Where an underwater vehicle's propeller shaft leaves its oil-filled motor, one piece must hold the thrust bearings' outer rings in place and carry the still half of the shaft seal.

All distances run aft from the end bell's flange face. The bell's nose, 61.95 mm in diameter, ends at 7.7 mm and has an O-ring groove from 2 to 5.4 mm. The bearings' outer rings, 52 mm across, end at 8 mm; a shim sets them to be nipped by 0.02 to 0.05 mm. A nut of 38 mm turns from 8 to 17 mm. The seal's seat is 37 mm in diameter and 7.5 mm long, and must start at 38.5 mm to give the bellows its working length. The shaft there is 22 mm. The bell offers four M5 threads on a 76 mm circle, and the tail cone's end wall stands at 50 mm. Running astern pulls aft with up to about 440 N. Seawater lies outside. Twelve a year.

Everything here is round and must share one axis, so the cap is turned from aluminium bar and then hard anodised.

Its mouth is bored to 62 mm over the bell's nose. A taper from 63.4 mm ends at a depth of 1.8 mm, just before the O-ring's groove, and squeezes the ring in gently. At 8 mm the bore steps down to 42 mm. That shoulder overlaps the 52 mm outer rings by 5 mm all round and presses on them alone, as the bell's nose ends 0.3 mm short.

The 42 mm bore leaves the nut 2 mm all round. It narrows over 2 mm to the 37 mm seat pocket, which guides the seat's rubber in. A 24 mm hole lets the shaft out with 1 mm to spare and backs the seat.

Outside, an 88 mm flange, 12 mm thick, takes the four screws. The rest is a 56 mm boss that ends at 48 mm, 2 mm short of the cone's wall.

CAD program (FreeCAD, mm):

```python
"""Seal cap. Locates the thrust bearings' outer rings, and holds the face seal's seat."""

import math
import FreeCAD as App
import Part
from FreeCAD import Vector

MOTOR_X = 3878
MOTOR_L = 102
BELL_X, BELL_FLANGE, BELL_NOSE, SEAL_CAP_D, SEAL_SCREW_R = MOTOR_X + MOTOR_L, 16, 62, 88, 38
THRUST_BEARING = (25, 52, 15)
THRUST_X = BELL_X - 6
NUT_X, NUT_L = THRUST_X + 2 * THRUST_BEARING[2], 9
SEAL_LAND, SEAL_SEAT, SEAL_SEAT_L, BELLOWS_L, SEAL_CAP_END, SEAL_CAP_FLANGE, SEAL_BOSS = 22, 37, 7.5, 21.5, 4044, 12, 56
SEAL_SEAT_X = NUT_X + NUT_L + BELLOWS_L  # the nut holds the bellows at its working length
CLEAR = {3: 3.4, 4: 4.5, 5: 5.5, 6: 6.6, 8: 9, 10: 11}


def sin(a):
    return math.sin(math.radians(a))


def cos(a):
    return math.cos(math.radians(a))


def polar(r, angle):
    return r * cos(angle), r * sin(angle)


def on_face(r, angles, z=0):
    return [Vector(*polar(r, a), z) for a in angles]


def clear(places, m, wall):
    return [Part.makeCylinder(CLEAR[m] / 2, wall + 2, p - Vector(0, 0, 1)) for p in places]


def spun(*steps):
    """A turned body about z, from the corners (diameter, z) of its section."""
    points = [Vector(d / 2, 0, z) for d, z in steps]
    section = Part.Face(Part.makePolygon(points + points[:1]))
    return section.revolve(Vector(0, 0, 0), Vector(0, 0, 1), 360)


SEAL_CAP_SCREWS = on_face(SEAL_SCREW_R, (45, 135, 225, 315))
SEAL_CAP_X = BELL_X + BELL_FLANGE
SEAL_CAP_SECTION = [(SEAL_CAP_D, 0), (SEAL_CAP_D, SEAL_CAP_FLANGE), (SEAL_BOSS, SEAL_CAP_FLANGE), (SEAL_BOSS, SEAL_CAP_END - SEAL_CAP_X)]
SEAL_CAP_BORE = [(d, x - SEAL_CAP_X) for d, x in (
    (BELL_NOSE + 1.4, SEAL_CAP_X), (BELL_NOSE, SEAL_CAP_X + 1.8), (BELL_NOSE, NUT_X), (42, NUT_X), (42, SEAL_SEAT_X - 2), (SEAL_SEAT, SEAL_SEAT_X),
    (SEAL_SEAT, SEAL_SEAT_X + SEAL_SEAT_L), (SEAL_LAND + 2, SEAL_SEAT_X + SEAL_SEAT_L), (SEAL_LAND + 2, SEAL_CAP_END))]
SEAL_CAP_HOLES = clear(SEAL_CAP_SCREWS, 5, SEAL_CAP_FLANGE)

cap = spun(*SEAL_CAP_SECTION, *reversed(SEAL_CAP_BORE))
cap = cap.cut(SEAL_CAP_HOLES)

result = cap
Part.show(result)
```
